Upper shell of a small racing quadcopter; it carries the camera and video transmitter. From the craft's centre at ground level: x left, y aft, z up, in mm.
- Transmitter 33.5 x 33.5 x 13, 8 W: centred, top at z 38, M2 threads on a 20 square. Its side edges need air. A USB-C plug, 12.35 x 6.5, enters from the right at y -1.5, z 36.2. A link button on the left, at y 3.3, z 33.7, is pressed from outside.
- Camera 20 wide: pivot at y -37.8, z 9.8, second screw 14.7 from it, at y -30.9, z 22.8 when tilted up by 20 degrees; 2.5 shoulders, tilt 10 to 35 degrees. Leave about 0.7 a side for damping pads.
- Fixings: from below at (0, -48), M2 in an insert 3 x 2.5, seat at z 2.8, and (±26.6, 0.9), seats at z 9; from behind at y 44.5, z 36.9. All but the first are 2.2 tapping screws.
- Two 5.8 GHz aerials, 3.4 x 22, inside, at right angles.
- Chrome paint outside, bare plastic inside.
- Propellers 63.5 across turn at (±48.3, ±35.6), z 14 to 21.
- Nose-first crashes; 16 N forward at the tail fixing.
- 20,000 a year.

The aerials sit inside, so the shell must pass radio, and it must take knocks: PC-ABS, injection moulded, with 1.2 mm walls. Chrome paint owes its mirror to metal, mostly aluminium flake, and can screen the aerials. It must be ordered in a non-conductive grade made for covers over aerials, and the 5.8 GHz signal through a painted shell compared with that through a bare one before the series is painted.

The roof drops to a level shelf 1.2 mm thick, which the four transmitter screws pass through. Windows on both sides leave the transmitter's edges open with a gap of about 0.4 mm. A flat 13 mm wide in the right sill clears the USB plug.

Two cheeks hold the camera. Their inner faces lie about 10.7 mm from the middle, which leaves the 0.7 mm for the pads. Each has a round pivot hole and a curved slot of 14.7 mm radius that ends the tilt at 10 and 35 degrees. A lead-in at the hem lets the pads slide in.

Nose-first hits go into a 6 mm boss, tied to the chin by a rib. Two legs reach out to the side fixings. Notched ribs under the roof hold the aerials, one crosswise and one lengthwise. The skirt at the tail comes closest to the blade tips, at 2.3 mm.

CAD program (CadQuery, mm):

```python
"""Canopy."""

from math import atan, cos, degrees, radians, sin, tan
import cadquery as cq

DRAFT = 1
SHUT_OFF = 3  # lean of the faces on which a mould's core and cavity meet
M2_CLEAR = 2.2
TAPPING_PILOT = 1.75
INSERT_D = 3
GLUE_GAP = 0.02  # a side
LEAD_IN = 0.3
WEB_TOP = 9
WING_TOP = 14
WING_OUT = 22.5
POST_D = 6
LUG_W = 4.4
LUG_L = 6
WALL = 1.2
ROOF_Z, RIDGE_HALF, SHELF_Z, SHELF_HALF = 40.8, 3.3, 39.2, 12.3
CHEEK_X = 12
ROOF = [((0, 0, ROOF_Z), 0, 90), ((RIDGE_HALF, 0, ROOF_Z), 0, 64), ((0, -13.5, ROOF_Z), -90, 75)]
BROW = [((10, -28, 36.9), -22, 47), ((12.7, -31, 32.8), -8, 25)]
SNOUT = [((0, -55, 7), -90, 21), ((0, -55.1, 7), -90, DRAFT), ((11.2, -50, 20), -43, 16), ((5.2, -55, 7.2), -78, 3), ((0, -12, 0), 90, DRAFT)]
CHEEK, RIM = ((CHEEK_X, 0, 10), 0, 0.6), ((13.2, 0, 6), 0, DRAFT)
LEG = [((22, 0, 31.7), 0, 24), ((30.5, 0, 12.5), 0, DRAFT)]
ARCH_WALL = [((16.7, -16.7, 30), -45, DRAFT), ((21.2, -11.4, 30), -34, DRAFT)]
ARCH_RIM = [((17.8, -17.8, 33), -45, DRAFT), ((22, -11.9, 31.7), -34, DRAFT)]
LEG_BACK, SHOULDER_BACK, LEG_BEVEL = ((22.3, 8.5, 31), 61, DRAFT), ((22.3, 8.5, 31), 32.5, DRAFT), ((22.1, 8.4, 30.9), 32, 14.4)
SHELF_TOP, SHELF_FRONT, SHELF_BACK = ((0, 0, SHELF_Z), 0, 90), ((0, -13.5, SHELF_Z), -90, 72), ((0, 16, SHELF_Z), 90, 40)
TAIL = [((14.6, 19.5, 34.9), 7, 32.5), ((0, 10, 0), -90, -DRAFT)]
HULL = {  # hollow
    "nose": ROOF + BROW + SNOUT + [CHEEK],
    "shoulder": ROOF + LEG + ARCH_WALL + [SHOULDER_BACK],
    "leg": ROOF + LEG + ARCH_WALL + [LEG_BACK, LEG_BEVEL],
    "tail": ROOF + TAIL + [((14.3, 19.5, 30), 10, DRAFT)],
    "skirt": [((14.3, 0, 10), 0, DRAFT), ((14.1, 0, 19), 0, 50), ((0, 0, 24), 0, 90), ((0, 17, 0), -90, DRAFT)],
}
TRIM = {  # raised rims and shelves on the hull
    "nose rim": ROOF + BROW + SNOUT + [RIM, ((13.1, -51, 8), 51, -16.5)],
    "hood rim": ROOF + BROW + SNOUT + [RIM, ((12.8, -43, 28.4), 5, -17)],
    "eave": ROOF + LEG + ARCH_RIM + [((12.8, -22.8, 34.6), -63, -41), ((0, -8, 0), 90, 0)],
    "leg rim": ROOF + LEG + ARCH_RIM + [LEG_BACK, LEG_BEVEL, ((19, -16.4, 31), -54, -15)],
    "tail rim": ROOF + TAIL + [((15, 19.5, 34.3), 10, -4)],
    "shelf": BROW + [SHELF_TOP, ((SHELF_HALF, 0, SHELF_Z), 0, 5), SHELF_FRONT, SHELF_BACK, ((0, 0, 35.5), 0, -90)],
}
BLENDS = {  # the creases that are rounded in each group of the skin: two facets and a radius
    ("nose", "nose rim", "hood rim"): [(ROOF[2], BROW[0], 3), (BROW[0], BROW[1], 3), (SNOUT[0], SNOUT[2], 1.5), (SNOUT[2], RIM, 1.5), (BROW[1], SNOUT[2], 2.5),
                                       (BROW[0], SNOUT[2], 2.5)],
    ("shoulder", "leg", "eave", "leg rim"): [(ROOF[1], LEG[0], 1.5), (LEG[0], LEG[1], 2)],
    ("tail", "tail rim"): [(ROOF[1], TAIL[0], 2)],
}
SHELF_BLENDS = [(SHELF_TOP, SHELF_FRONT, 6), (SHELF_TOP, SHELF_BACK, 2)]
RIDGE_R, BEVEL = 3, 0.3  # round the lens opening and the cheek's window
SEAM = [(-58, 5), (-54.2, 5), (-52, 6), (-35, 7), (-33, 9), (-31.5, 14.3), (-28, 15.2), (-22, WING_TOP + 0.2), (-20.7, WING_TOP + 0.2)]  # y, z: canopy on frame
HEM = SEAM + [(-20.4, 31.6, 2), (-15.4, 30.4, 2), (-12.4, 24.6), (-11.6, 20.5), (-8.5, 15), (-5, 13.2), (-2, WEB_TOP), (3.6, WEB_TOP), (6.5, 15), (24, 15), (29, 11), (38, 10), (41, 17),
              (44.5, 23.3), (52.5, 37.8), (55.5, 43.8)]  # the canopy's lower and rear edge
LENS_HALF, LENS_SILL, LENS_BROW, LENS_R = 9.8, 9.2, -40.3, 7.5
CHEEK_WINDOW, CHEEK_NOTCH = [(-44.2, 12.3), (-37, 12.3), (-34.2, 20.3), (-37.4, 24.6), (-39.6, 23.4)], (-43.8, 14.2)
NOSE_BOSS_Y = -48
NOSE_BOSS_Z = 2.8
NOSE_BOSS_TOP = 7.2
BOSS_D = 4.6
CHIN_RIB, CHIN_BACK, LEG_BOSS = 5.6, -52.7, (26.6, 0.9)
PINHOLE, PINHOLE_W, PINHOLE_L = (21.5, 4.3), 1.4, 2.6  # in the left shoulder only
BUTTON_NOTCH, BUTTON_SILL = (1.7, 4.8), 33.7  # in the sill of the left window
CHEEK_LEAD_IN, CHEEK_LEAD_L = 0.3, 1.2  # inside the hem, for the camera's pads
TAIL_SCREW_Z = 36.9
VTX_W = 33.5
VTX_R = 5
VTX_SCREWS = 20
VTX_TOP = SHELF_Z - WALL
VTX_FLAT = 13
VTX_GAP = 0.4
PORT_Y, PORT_Z = -1.5, VTX_TOP - 1.8  # USB Type-C receptacle in the right face, which stands out of the canopy's window
PORT_ROOM_W, PORT_ROOM_H = 13, 6.8  # a flat in the sill clears the largest Type-C plug, 12.35 x 6.5
CAMERA_TILT, TILT_LEAST, TILT_MOST = 20, 10, 35
LENS_AT = (0, -47.5, 21.1)
CAMERA_HOLES = [(13, -7.3), (15, 7.3)]  # behind and above the lens: the pivot, then the screw in the slot
PIN_CLEAR = 2.7
CAMERA = cq.Location(LENS_AT, (1, 0, 0), -CAMERA_TILT)
PIVOT, CLAMP = (cq.Vector(*(CAMERA * cq.Location((0, y, z))).toTuple()[0]) for y, z in CAMERA_HOLES)
PLATE_Y = 44.5
AERIAL_D = 3.4
FORK_OUT = 7.5
AERIALS = [cq.Location((0, 27, 33.6)), cq.Location((4.3, 32.7, 37), (0, 0, 1), -90)]  # under the roof, crosswise and lengthwise: each covers the other's null


def facet(at, heading, lean):
    heading, lean = radians(heading), radians(lean)
    return cq.Plane(origin=at, normal=(cos(heading) * cos(lean), sin(heading) * cos(lean), sin(lean)))


def beyond(at, heading, lean, inset=0):
    """All that lies in front of a facet."""
    return cq.Workplane(facet(at, heading, lean)).workplane(offset=-inset).rect(600, 600).extrude(300)


def faceted(facets, inset=0):
    """The left half of the body that lies behind all the facets."""
    block = cq.Workplane("XY", origin=(0, 0, -2)).box(62, 120, 50, centered=(False, True, False))
    for each in facets:
        block = block.cut(beyond(*each, inset))
    return block


def rounded_crease(first, second, radius):
    """All that lies behind two facets, with the crease between them rounded."""
    wedge = cq.Workplane("XY").box(200, 200, 200).cut(beyond(*first)).cut(beyond(*second))
    planes = [facet(*first), facet(*second)]
    crease = min(wedge.edges().vals(), key=lambda edge: sum(abs(plane.toLocalCoords(edge.Center()).z) for plane in planes))
    return wedge.newObject([crease]).fillet(radius)


def outline(corners):
    """A polygon; a third number rounds that corner."""
    points = [c[:2] for c in corners]
    shape = cq.Sketch().polygon([*points, points[0]])
    for x, y, radius in (c for c in corners if len(c) == 3):
        shape = shape.reset().vertices(cq.selectors.NearestToPointSelector((x, y, 0))).fillet(radius)
    return shape.reset()


def oblong(x0, x1, y0, y1, *radius):
    return outline([(x, y, *radius) for x, y in ((x0, y0), (x1, y0), (x1, y1), (x0, y1))])


def across(side_view, x0, x1):
    """An outline in y and z, drawn out along x."""
    return cq.Workplane("YZ", origin=(x0, 0, 0)).placeSketch(outline(side_view)).extrude(x1 - x0)


def along(front_view, y0, y1):
    """An outline in x and z, drawn out along y."""
    return cq.Workplane("XZ", origin=(0, y1, 0)).placeSketch(outline(front_view)).extrude(y1 - y0)


def drafted(plan, z0, z1, draft=DRAFT):
    """A plan at z0, drawn up or down to z1 and narrowing on its way."""
    return cq.Workplane("XY", origin=(0, 0, z0)).placeSketch(plan).extrude(z1 - z0, taper=draft)


def peg(d, z0, z1, draft=DRAFT):
    """A boss or core pin, d across at z0, narrowing toward z1."""
    profile = [(0, z0), (d / 2, z0), (d / 2 - abs(z1 - z0) * tan(radians(draft)), z1), (0, z1)]
    return cq.Workplane("XZ").polyline(profile).close().revolve(360, (0, 0, 0), (0, 1, 0))


def lens_opening():
    front = along([(-1, LENS_SILL), (LENS_HALF, LENS_SILL, LENS_R), (LENS_HALF + 0.5, 46), (-1, 46)], -60, -36)
    top, bottom = 45, 5

    def plan(inset):
        x0, x1, y0, y1 = -3 + inset, LENS_HALF + 0.4 - inset, -62 + inset, LENS_BROW + 0.2 - inset
        return outline([(x0, y0), (x1, y0), (x1, y1, LENS_R + 0.4 - inset), (x0, y1)])

    narrowed = plan((top - bottom) * tan(radians(0.6))).moved(cq.Location((0, 0, bottom - top)))
    return front.intersect(cq.Workplane("XY", origin=(0, 0, top)).placeSketch(plan(0), narrowed).loft())


def canopy_skin():
    """The left half, solid but for the lens opening."""
    skin = cq.Workplane("XY")
    for names, creases in BLENDS.items():
        group = cq.Workplane("XY")
        for name in names:
            group = group.union(faceted((HULL | TRIM)[name]))
        for crease in creases:
            group = group.intersect(rounded_crease(*crease))
        skin = skin.union(group)
    for facets in ROOF[1:]:
        skin = skin.intersect(rounded_crease(ROOF[0], facets, RIDGE_R))
    skin = skin.union(faceted(HULL["skirt"]))
    shelf = faceted(TRIM["shelf"])
    for crease in SHELF_BLENDS:
        shelf = shelf.intersect(rounded_crease(*crease))
    skin = skin.union(shelf)

    opening = lens_opening()
    surfaces = [cq.Compound.makeCompound(body.faces().vals()) for body in (skin, opening)]

    def on_rim(edge):
        """Whether an edge is one where the opening breaks through the skin."""
        middle = edge.positionAt(0.5)
        return middle.x > 0.1 and all(surface.distance(cq.Vertex.makeVertex(*middle.toTuple())) < 0.005 for surface in surfaces)

    return skin.cut(opening).edges().filter(on_rim).chamfer(BEVEL)


def canopy_room():
    """The room inside the left half, with the bay of the transmitter."""
    room = cq.Workplane("XY")
    for facets in HULL.values():
        room = room.union(faceted(facets, WALL))
    return room.union(faceted([((0, 0, VTX_TOP), 0, 90), ((SHELF_HALF + 0.6, 0, VTX_TOP), 0, SHUT_OFF), ((0, 0, 30), 0, -90),
                               *(((0, sy * VTX_FLAT, VTX_TOP), sy * 90, 65) for sy in (-1, 1)),
                               *(((0, sy * (VTX_W / 2 + 0.1), VTX_TOP), sy * 90, SHUT_OFF) for sy in (-1, 1))]))


def canopy_below():
    """All that lies under and behind the hem, with the lead-in of the cheek."""
    below = across([(-70, -10), (-70, HEM[0][1]), *HEM[1:], (70, HEM[-1][1]), (70, -10)], 0, 45)
    sections = []
    for side in (-1, 1):
        x = CHEEK_X - WALL + side * CHEEK_LEAD_IN
        points = [(SEAM[3][0] - 5, 0), *((y, z - 0.1 + (1 - side) * CHEEK_LEAD_L) for y, z in [(SEAM[3][0] - 5, SEAM[3][1] - 0.3), *SEAM[3:]]), (SEAM[-1][0], 0)]
        sections.append(cq.Wire.makePolygon([cq.Vector(x, y, z) for y, z in points], close=True))
    return below.union(cq.Workplane(obj=cq.Solid.makeLoft(sections, True)))


def canopy_skylights():
    """The transmitter's window and its screw holes."""
    edge, ear, notch = VTX_W / 2 + VTX_GAP, VTX_SCREWS / 2 + 2, 8.5
    window = drafted(outline([(ear, -edge), (edge + 0.1, -edge, VTX_R), (edge + 0.1, edge, VTX_R), (ear, edge), (ear, 8, 1.5), (notch, 5.5, 1), (notch, -5.5, 1), (ear, -8, 1.5)]), ROOF_Z, 31)
    screws = (
        cq.Workplane("XY", origin=(0, 0, VTX_TOP - 0.5))
        .pushPoints([(VTX_SCREWS / 2, sy * VTX_SCREWS / 2) for sy in (-1, 1)])
        .circle(M2_CLEAR / 2)
        .extrude(3)
    )
    return window.union(screws)


def canopy_side_holes():
    """The cheek's window, the camera's pivot hole and the slot for its tilt."""
    reach = CLAMP - PIVOT
    angle = degrees(atan(reach.z / reach.y))
    start, end = angle + CAMERA_TILT - TILT_MOST, angle + CAMERA_TILT - TILT_LEAST
    inner, outer = reach.Length - PIN_CLEAR / 2, reach.Length + PIN_CLEAR / 2

    def swung(radius, turn):
        return PIVOT.y + radius * cos(radians(turn)), PIVOT.z + radius * sin(radians(turn))

    x0, depth = CHEEK_X - WALL - 0.5, WALL + 0.9
    window = [(*corner, 1.2) for corner in CHEEK_WINDOW]
    holes = (
        cq.Workplane("YZ", origin=(x0, 0, 0))
        .moveTo(*CHEEK_NOTCH).circle(M2_CLEAR / 2).extrude(depth)
        .moveTo(PIVOT.y, PIVOT.z).circle(PIN_CLEAR / 2).extrude(depth)
    )
    slot = (
        cq.Workplane("YZ", origin=(x0, 0, 0))
        .moveTo(*swung(outer, start))
        .threePointArc(swung(outer, (start + end) / 2), swung(outer, end))
        .tangentArcPoint(swung(inner, end), relative=False)
        .threePointArc(swung(inner, (start + end) / 2), swung(inner, start))
        .tangentArcPoint(swung(outer, start), relative=False)
        .close()
        .extrude(depth)
    )
    bevel = cq.Workplane("YZ", origin=(CHEEK_X - 0.1 - BEVEL, 0, 0)).placeSketch(outline(window)).extrude(2 * BEVEL, taper=-45)
    return across(window, x0, x0 + depth).union(holes).union(slot).union(bevel)


def canopy_bosses():
    """Screw bosses in the leg and under the tail."""
    boss = peg(BOSS_D, WEB_TOP, 27, -DRAFT / 2)
    web = drafted(oblong(0, BOSS_D, -WALL / 2, WALL / 2), WEB_TOP, 20, -DRAFT / 2)  # web to the leg's wall
    lug = drafted(oblong(-1, LUG_W / 2, PLATE_Y - LUG_L, PLATE_Y), ROOF_Z - WALL / 2, TAIL_SCREW_Z - LUG_W / 2, 0.6)
    within = faceted(HULL["leg"] + [((WING_OUT, 0, 0), 180, 0)], WALL / 2).union(faceted(HULL["tail"], WALL / 2))
    return boss.union(web).translate((*LEG_BOSS, 0)).union(lug).intersect(within)


def chin_boss():
    """The boss that takes a nose-first crash, tied into the chin by a rib."""
    boss = peg(POST_D, NOSE_BOSS_TOP, NOSE_BOSS_Z).translate((0, NOSE_BOSS_Y, 0))
    rib = across([(-54.4, NOSE_BOSS_TOP - WALL), (-53.4, LENS_SILL), (CHIN_BACK, LENS_SILL), (CHIN_BACK + 0.1, NOSE_BOSS_TOP + 0.7), (NOSE_BOSS_Y - 1.5, NOSE_BOSS_TOP),
                  (NOSE_BOSS_Y, NOSE_BOSS_TOP), (NOSE_BOSS_Y, NOSE_BOSS_TOP - 2 * WALL), (NOSE_BOSS_Y - 2.2, NOSE_BOSS_TOP - 2 * WALL), (NOSE_BOSS_Y - 3.8, NOSE_BOSS_TOP - WALL)],
                 -CHIN_RIB / 2, CHIN_RIB / 2)
    return boss.union(rib)


def canopy_pilots():
    """Pilot holes from below."""
    nose = cq.Workplane("XY", origin=(0, NOSE_BOSS_Y, 0)).circle(INSERT_D / 2).extrude(NOSE_BOSS_TOP - 1)
    leg = cq.Workplane("XY", origin=(*LEG_BOSS, WEB_TOP - 1)).circle(TAPPING_PILOT / 2).extrude(8.5)
    return nose.union(leg)


def tail_pilot():
    return cq.Workplane("XZ", origin=(0, PLATE_Y + 0.5, TAIL_SCREW_Z)).circle(TAPPING_PILOT / 2).extrude(LUG_L + 1)


def aerial_fork():
    """A rib from the roof, notched from below; the aerial lies along x."""
    half, seat, tip = AERIAL_D / 2 + WALL + 0.1, AERIAL_D / 2 + GLUE_GAP, -1.3
    return (
        drafted(oblong(-WALL / 2 - 0.05, WALL / 2 + 0.05, -half, half), 6, tip, 0.6)
        .cut(cq.Workplane("YZ").circle(seat).extrude(WALL, both=True))
        .cut(across([(-seat - LEAD_IN, tip), (seat + LEAD_IN, tip), (seat, tip / 2), (seat, 0), (-seat, 0), (-seat, tip / 2)], -WALL, WALL))
    )


def canopy_fittings():
    """What is not mirrored, inside: the forks of the aerials, and the wall under the flat for the USB plug."""
    fittings = drafted(oblong(-WING_OUT, -VTX_W / 2 - VTX_GAP - 0.05, PORT_Y - PORT_ROOM_W / 2 - WALL, PORT_Y + PORT_ROOM_W / 2 + WALL), PORT_Z, PORT_Z - PORT_ROOM_H / 2 - WALL)
    fork = aerial_fork().val()
    for aerial in AERIALS:
        for side in (-1, 1):
            fittings = fittings.union(cq.Workplane(obj=fork.moved(aerial * cq.Location((side * FORK_OUT, 0, 0)))))
    within = faceted(HULL["tail"], WALL / 2).union(faceted(HULL["shoulder"], WALL / 2))
    return fittings.intersect(within.union(within.mirror("YZ")))


def canopy_reliefs():
    """What is on one side only, outside: the pinhole, the notch in the left sill and the flat in the right one."""
    x, y = PINHOLE
    return (
        drafted(oblong(x - PINHOLE_L / 2, x + PINHOLE_L / 2, y - PINHOLE_W / 2, y + PINHOLE_W / 2, PINHOLE_W / 2 - 0.05), ROOF_Z - 7, ROOF_Z - 14)
        .union(drafted(oblong(VTX_W / 2, WING_OUT - 3, *BUTTON_NOTCH), BUTTON_SILL + 1, BUTTON_SILL))
        .union(drafted(oblong(-WING_OUT, -VTX_W / 2, PORT_Y - PORT_ROOM_W / 2, PORT_Y + PORT_ROOM_W / 2), PORT_Z, PORT_Z - PORT_ROOM_H / 2))
    )


def canopy_half():
    return (
        canopy_skin()
        .cut(canopy_room())
        .union(canopy_bosses())
        .cut(canopy_below())
        .cut(canopy_skylights())
        .cut(canopy_side_holes())
        .union(chin_boss())
        .cut(canopy_pilots())
        .cut(tail_pilot())
        .cut(beyond((0, 0, 0), 180, 0))
    )


def make_canopy():
    half = canopy_half()
    return half.mirror("YZ").union(half).union(canopy_fittings()).cut(canopy_reliefs())


result = make_canopy()
```
